A sheet-metal cover encloses the tilt drive on one side of a camera crane. Four of these parts stand between the structural side plate and the cover's flat end panel, which must be 149 mm apart. The cover's 1.5 mm wall wraps round them and fixes to each at two places, 25 mm from either end. The panel is 4 mm thick. Panel, wall and fittings weigh about 3 kg between the four. The panel comes off for service, and the wall is removed less often. Yearly need: 240.

With less than 1 kg to carry, threads set the size, not strength. Square bar gives the cover's wall a flat seat without machining, so the part is 15 mm square 6061, sawn to 149 mm, drilled and tapped.

Each end has an M5 thread 13 mm deep, one for the side plate and one for the panel. In 15 mm bar it leaves 5 mm of metal all round. The two ends are separate fixings, so the panel comes off while the bars and the wall stay in place.

Two M4 threads run across the bar, 25 mm from its ends, for the wall's screws. The end holes are drilled 15.4 mm deep, which leaves about 7.6 mm before the cross holes. The cross threads go right through, so they need no depth setting and chips fall out.

The model, in FreeCAD:

```python
"""Near bar."""

import FreeCAD as App
import Part
from FreeCAD import Vector

NEAR_BOX = 149
COVER_BAR = 15
BAND_SCREW_IN = 25
PITCH = {3: 0.5, 4: 0.7, 5: 0.8, 6: 1, 8: 1.25, 10: 1.5, 12: 1.75, 16: 2}
UP = Vector(0, 0, 1)
DOWN = Vector(0, 0, -1)
FORE = Vector(1, 0, 0)


def holes(shape, points, out, d, depth):
    """Plain holes, and threads that run through; out points from the face into the air."""
    for p in points:
        shape = shape.cut(Part.makeCylinder(d / 2, depth, Vector(*p), out * -1))
    return shape


def tapped(shape, points, out, m, depth):
    """Blind threads, drilled three pitches deeper."""
    shape = holes(shape, points, out, m, depth)
    return holes(shape, points, out, round(m - PITCH[m], 1), depth + 3 * PITCH[m])


size = COVER_BAR
length = NEAR_BOX
m = 5
depth = 13

bar = Part.makeBox(size, size, length, Vector(-size / 2, -size / 2, 0))
bar = tapped(bar, [(0, 0, 0)], DOWN, m, depth)
bar = tapped(bar, [(0, 0, length)], UP, m, depth)
bar = holes(bar, [(size / 2, 0, z) for z in (BAND_SCREW_IN, length - BAND_SCREW_IN)], FORE, 4, size)

result = bar
Part.show(result)
```
